Four equal wheels carry the two rubber tracks of a small robot; two drive and two idle.

- The track is a 3 mm band that bends about its mid-thickness. It has round 11.5 mm holes every 25 mm, and lugs 4 mm high beside them.
- One turn must move the track 300 mm.
- The wheel centres on a 10 mm spigot (driven) or a 10.03 mm bush (idling), and is held by four M3 screws on a 16 mm circle.
- Torque: 0.72 N m in use, 3.8 N m at stall. Radial load: up to 150 N.
- No tooth may touch the ground.
- Grit gets in, and the wheel is never greased.
- 600 a year, all interchangeable.

The track fixes most of the outline. A travel of 300 mm at a pitch of 25 mm means 12 teeth. The pitch circle is 95.5 mm, and half the band's thickness on each side brings the rim to 92.5 mm.

Teeth reach 101 mm in diameter. They pass right through the band and stand 1.25 mm beyond it, still 2.75 mm below the lug tips. They taper to a 2 mm land to enter the holes easily, and 2.5 mm fillets strengthen their roots.

Acetal runs dry against rubber and resists wear. The wheel is flat on both sides, so it is routed from 8 mm sheet, bore included, in one set-up. That thickness passes the 11.5 mm hole and leaves the track room to wander. At stall one tooth may carry 3.8 / 0.04775 = 80 N, which over roughly 6 × 8 mm is under 2 MPa in shear. A 10.1 mm bore suits both spigot and bush.

The part in OpenSCAD (millimetres):

```openscad
// Toothed wheel.

$fn = 96;

wheel_d = 92.5;
wheel_thick = 8;
wheel_bore = 10.1;
wheel_bolt_circle = 16;
teeth = 12;
tooth_tip_d = 101;  // a tooth that points down stays 2.75 above the tips of the lugs beside it
tooth_base = 6;
tooth_land = 2;
tooth_root_r = 2.5;
m3_clear = 3.4;

// Four places at 45 degrees to the axes.
module bolt_circle(diameter) {
    for (a = [45:90:315])
        rotate(a) translate([diameter / 2, 0]) children();
}

module wheel_outline() {
    root = sqrt(pow(wheel_d, 2) - pow(tooth_base, 2)) / 2;
    // round only the inner corners, at the tooth roots
    offset(r = -tooth_root_r) offset(delta = tooth_root_r)
        union() {
            circle(d = wheel_d, $fn = 360);
            for (i = [0:teeth - 1])
                rotate(i * 360 / teeth)
                    polygon([
                        [root - 1, -tooth_base / 2 - 0.4],
                        [tooth_tip_d / 2, -tooth_land / 2],
                        [tooth_tip_d / 2, tooth_land / 2],
                        [root - 1, tooth_base / 2 + 0.4]
                    ]);
        }
}

module wheel() {
    linear_extrude(wheel_thick)
        difference() {
            wheel_outline();
            circle(d = wheel_bore);
            bolt_circle(wheel_bolt_circle) circle(d = m3_clear);
        }
}

wheel();
```
